A pair of robot legs hangs from the top of an equipment box, so this top is a lifting point as well as a lid; two a year. With x across and y to the rear, it fits between side plates whose inner faces are at x = ±202 mm and panels at y = -125 and 85. M4 screws come in through the sides at y = -95, -20 and 55, and through front and back at x = 0, ±80 and ±160. M10 eye bolts with nuts stand at (±189, -50), and each must bear 1,050 N upward and 610 N sideways, 24 mm above the top. Two antennas stand at (±84, -40), each with M4 screws 20 mm in front and behind and a lead through its centre.

The pull of the eyes has to reach the side plates, so I want solid metal between them: one plate of 6061, 404 × 210 mm and 8 mm thick. Each eye is only 13 mm from its side plate, so the upward pull bends the plate with 1,050 × 0.013 = 13.7 N m; the sideways pull adds at most 610 × 0.024 = 14.6 N m. Spread over the 75 mm between the two nearest side screws, less the eye's 11 mm hole, that is about 41 MPa.

The thickness also suits the edges, where an M4 thread leaves 2 mm of metal above and below. Threads are 12 mm deep at the sides, which carry the load, and 9 mm at the panels.

The antennas get clearance holes for screws from below and a 12 mm hole for the lead. Behind them nothing is mounted, so a pocket of 340 × 55 mm is milled 5 mm deep from below. It saves about 0.25 kg and leaves a closed 3 mm skin.

CAD program (build123d, mm):

```python
"""Box roof."""

from build123d import *

PITCH = {2: 0.4, 2.5: 0.45, 3: 0.5, 4: 0.7, 5: 0.8, 6: 1, 8: 1.25, 10: 1.5}
CLEAR = {2: 2.4, 2.5: 2.9, 3: 3.4, 4: 4.5, 5: 5.5, 6: 6.6, 8: 9, 10: 11}


def grid(xs, ys):
    return [(x, y) for x in xs for y in ys]


def both(v):
    return (-v, v)


def mirrored(spot):
    return [(-spot[0], spot[1]), spot]


COLUMNS = grid(both(185), both(70))
BOX_X = 212
BOX_Y = (-125, 85)
BOX_PLATE = 8
BOX_SIDE = 10
BOX_SIDE_SCREWS = (-95, -20, 55)
PANEL_SCREWS_X = (-160, -80, 0, 80, 160)
EYES, ANTENNAS, ANTENNA_SCREWS = mirrored((189, -50)), mirrored((84, -40)), [(0, -20), (0, 20)]
BATTERY_AT = (0, -68)
BATTERY_SCREWS = grid(both(129), both(30))
TOP = (Align.CENTER, Align.CENTER, Align.MAX)


def block(xs, ys, zs, mode=Mode.ADD):
    with Locations((sum(xs) / 2, sum(ys) / 2, sum(zs) / 2)):
        Box(abs(xs[1] - xs[0]), abs(ys[1] - ys[0]), abs(zs[1] - zs[0]), mode=mode)


def across(axis, at):
    """The plane across an axis; its sketch coordinates are (y, z) for X, (x, z) for Y and (x, y) for Z."""
    return {"X": Plane.YZ.offset(at), "Y": Plane.XZ.offset(-at), "Z": Plane.XY.offset(at)}[axis]


def rounded(plane, corners):
    """The sketch of an outline; a third number rounds that corner."""
    with BuildSketch(plane) as outline:
        Polygon(*[c[:2] for c in corners], align=None)
        for c in corners:
            if len(c) > 2 and c[2]:
                fillet(outline.vertices().sort_by_distance((*c[:2], 0))[0], c[2])
    return outline.sketch


def prism(axis, span, corners, mode=Mode.ADD):
    """An outline drawn along an axis over a span."""
    extrude(rounded(across(axis, span[0]), corners), span[1] - span[0], dir=[float(a == axis) for a in "XYZ"], mode=mode)


def oblong(us, vs, r=0):
    return [(us[0], vs[0], r), (us[1], vs[0], r), (us[1], vs[1], r), (us[0], vs[1], r)]


def on(face, at, spots=((0, 0),)):
    """Places on a face that looks along "+X", "-Z" and so on; spots are in the other two coordinates, in their order."""
    k, sign = "XYZ".index(face[1]), 1 if face[0] == "+" else -1
    turn = [(0, 90 * sign, 0), (-90 * sign, 0, 0), (90 - 90 * sign, 0, 0)][k]
    return [Location((*spot[:k], at, *spot[k:]), turn) for spot in spots]


def drilled(places, d, depth):
    with Locations(*places):
        Cylinder(d / 2, depth, align=TOP, mode=Mode.SUBTRACT)


def tapped(places, m, depth):
    """A blind thread, with its core hole three pitches deeper."""
    drilled(places, m, depth)
    drilled(places, m - PITCH[m], depth + 3 * PITCH[m])


def shifted(spots, by):
    return [(x + by[0], y + by[1]) for x, y in spots]


top = True

t, x = BOX_PLATE, BOX_X - BOX_SIDE
with BuildPart() as p:
    block(both(x), BOX_Y, (0, t))
    for side, y in zip("-+", BOX_Y):
        tapped(on(side + "Y", y, [(u, t / 2) for u in PANEL_SCREWS_X]), 4, 9)
        tapped(on(side + "X", x if side == "+" else -x, [(v, t / 2) for v in BOX_SIDE_SCREWS]), 4, 12)
    if top:
        drilled(on("+Z", t, EYES), CLEAR[10], t)
        for at in ANTENNAS:
            drilled(on("+Z", t, shifted(ANTENNA_SCREWS, at)), CLEAR[4], t)
            drilled(on("+Z", t, [at]), 12, t)
        prism("Z", (0, 5), oblong(both(170), (10, 65), 12), Mode.SUBTRACT)
    else:
        drilled(on("+Z", t, COLUMNS), CLEAR[8], t)
        drilled(on("+Z", t, shifted(BATTERY_SCREWS, BATTERY_AT)), 5, t)
        prism("Z", (0, t), oblong(both(100), (0, 55), 15), Mode.SUBTRACT)

result = p.part
```
